A tine turns on a hinge tube that sticks out beyond the tine's two side plates. A knock of 10 kN at the tip, 1.6 m away, tries to tilt the tube: its two bushes answer with about 125 kN each, in opposite directions. The projecting ends need bracing.

- Tube: 125 mm outside, 190 mm long, centred on the tine.
- Side plates: outer faces 50.8 mm from the tine's mid-plane. They run out from the tube toward the blade, 33.5° below horizontal, to about 680 mm from the hinge axis.
- Fixed lugs stand 101 mm from the mid-plane, and the tine swings between them.
- One brace on each side of six tines, 360 a year.

The tube projects 44 mm past each side plate. A plate set on edge on the side plate, with its end against the tube, supports that projection and leads its load into the tine.

It is 42.2 mm high at the tube. That leaves 2 mm of tube free at the end and keeps the brace 8 mm clear of the fixed lug. Over 450 mm it falls to 16 mm, so its stiffness fades out along the side plate instead of stopping at full height.

The thickness is 25.4 mm, the end against the tube is square, and the foot is straight. Both sides of a tine take the same piece, turned over.

S355 is plasma-cut to this four-sided outline. There is nothing to drill or bend.

The model, in CadQuery:

```python
"""Tine gusset. Stands on a side plate and braces the end of the hinge tube.

The origin is where its foot meets the tube, at half its thickness: x runs out along the side plate's outer face, y away from that face.
"""

import cadquery as cq

T25 = 25.4
T51 = 50.8
CLEVIS = T51 / 2  # half the gap between the tine's two side plates
HUB_LONG = 190
GUSSET_LONG = 450


gusset = (
    cq.Workplane("XY")
    .polyline([(0, 0), (GUSSET_LONG, 0), (GUSSET_LONG, 16), (0, HUB_LONG / 2 - CLEVIS - T25 - 2)])
    .close()
    .extrude(T25 / 2, both=True)
)

result = gusset
```
